Design the gear on the motor shaft of a micro servo; it passes on 1.7 N·mm at stall and turns at up to 28,000 rpm, greased. Taking as datum the outer face of the plate through which the shaft emerges, with a 3.57 mm hole for it and the motor's nose 0.2 mm below that face, the shaft is 1.0 mm in diameter, knurled to 1.05 mm from 0 to its end at 1.4 mm, and the mating wheel's teeth lie between 0.2 and 1.0 mm. That wheel has 31 teeth of module 0.3 at 20°, a profile shift of −0.4, 9.66 mm over its tips and teeth thinned by 0.04 mm for the backlash of the pair, its axis is 5.70 mm away, and the motor with its gear is pushed endways into mesh, shaft end first; 5,000 are needed a year.

The centre distance settles the tooth count: 2 × 5.70 / 0.3 − 31 = 7. A shift of +0.4 balances the wheel's −0.4 and thickens the small gear's roots. The root circle is 1.59 mm, so only 0.3 mm of wall is left round the bore. For that reason the bore is 1.0 mm, the size of the plain shaft: only the knurl's crests cut in, and the ring isn't stretched over a full 1.05 mm cylinder.

Tooth force is 1.7 / 1.05 = 1.6 N, so unhardened free-cutting steel will do. It is turned, drilled to size and hobbed. The length of 1.4 mm uses the whole knurl. The gear then ends level with the plate's face but doesn't rub: the hole clears its 2.91 mm tips by 0.33 mm all round, and the motor's nose is 0.2 mm away. A 0.3 mm chamfer on the outer tooth ends leads into mesh and still leaves full teeth to 1.1 mm, past the wheel. A countersink at the other end leads onto the shaft.

The model, in build123d:

```python
"""Motor pinion. It is pressed on until the ram meets the end of the motor's shaft."""

import math
from build123d import *

MODULE, HOB_TIP_R = 0.3, 0.06
PRESSURE_ANGLE = 20
MOTOR_PINION = dict(teeth=7, shift=0.4, outside=2.91, backlash=0)
LEAD_IN, SMALL_LEAD_IN = 0.3, 0.15
MOTOR_PINION_L = 1.4
MOTOR_SHAFT = 1


def tan(degrees):
    return math.tan(math.radians(degrees))


def polar(radius, degrees):
    return radius * math.cos(math.radians(degrees)), radius * math.sin(math.radians(degrees))


def level(z):
    return Plane.XY.offset(z)


def root_d(gear):
    return MODULE * (gear["teeth"] - 2.5 + 2 * gear["shift"])


def half_tooth(gear, radius):
    """Half the angle that the hob leaves of a tooth at this radius: involute flank, undercut and root fillet."""
    pitch_r, root_r = MODULE * gear["teeth"] / 2, root_d(gear) / 2
    half = MODULE * (math.pi / 4 + gear["shift"] * tan(PRESSURE_ANGLE)) - gear["backlash"] / 2
    corner = half + (pitch_r - root_r) * tan(PRESSURE_ANGLE) + HOB_TIP_R * tan(45 - PRESSURE_ANGLE / 2)
    # the hob's edge, along the pitch line and from the axis: round corner, then straight flank
    edge = [(corner - u, root_r + HOB_TIP_R - v) for v, u in (polar(HOB_TIP_R, a) for a in range(91 - PRESSURE_ANGLE))]
    edge += [(edge[-1][0] - rise * tan(PRESSURE_ANGLE), edge[-1][1] + rise) for rise in (k * MODULE / 100 for k in range(225))]
    passing = [(u, v, math.sqrt(abs(radius**2 - v**2))) for u, v in edge if v < radius + 1e-9]
    return math.degrees(min(u / pitch_r - abs(math.atan(s / v) - s / pitch_r) for u, v, s in passing))


def tooth_angles(gear):
    """The first tooth lies on +x, unless the gear has a phase."""
    return [gear.get("phase", 0) + 360 * k / gear["teeth"] for k in range(gear["teeth"])]


def teeth(gear, z=0):
    tip, root, step = gear["outside"] / 2, root_d(gear) / 2, 360 / gear["teeth"]
    flank = [(r, half_tooth(gear, r)) for r in (root + (tip - root) * (k / 8) ** 2 for k in range(9))]
    at_root, at_tip = flank[0][1], flank[-1][1]
    with BuildSketch(level(z)) as section:
        with BuildLine():
            for middle in tooth_angles(gear):
                for side in (-1, 1):
                    Spline(*[polar(r, middle + side * angle) for r, angle in flank])
                CenterArc((0, 0), tip, middle - at_tip, 2 * at_tip)
                CenterArc((0, 0), root, middle + at_root, step - 2 * at_root)
        make_face()
    return section.sketch


def rounded(corners, plane=Plane.XY):
    """A polygon whose corners are (x, y) or (x, y, radius)."""
    area = sum(a[0] * b[1] - b[0] * a[1] for a, b in zip(corners, [*corners[1:], corners[0]]))
    with BuildSketch(plane) as outline:
        Polygon(*[c[:2] for c in corners[::1 if area > 0 else -1]], align=None)
        for x, y, radius in (c for c in corners if len(c) == 3):
            fillet(outline.vertices().sort_by_distance((x, y, 0))[0], radius)
    return outline.sketch


def turn_away(*corners):
    """Takes a ring of this section (radius, z) off the piece that is being built."""
    revolve(rounded(corners, Plane.XZ), axis=Axis.Z, mode=Mode.SUBTRACT)


def tip_chamfer(gear, z, size):
    """The section of a chamfer on the teeth's upper ends at z."""
    tip = gear["outside"] / 2
    return (tip - 2 * size, z + size), (tip + size, z - 2 * size), (tip + size, z + size)


with BuildPart() as gear:
    extrude(teeth(MOTOR_PINION), MOTOR_PINION_L, dir=(0, 0, 1))
    turn_away(*tip_chamfer(MOTOR_PINION, MOTOR_PINION_L, LEAD_IN))
    with Locations(Rot(180, 0, 0)):
        CounterSinkHole(MOTOR_SHAFT / 2, MOTOR_SHAFT / 2 + SMALL_LEAD_IN, counter_sink_angle=90)

result = gear.part
```
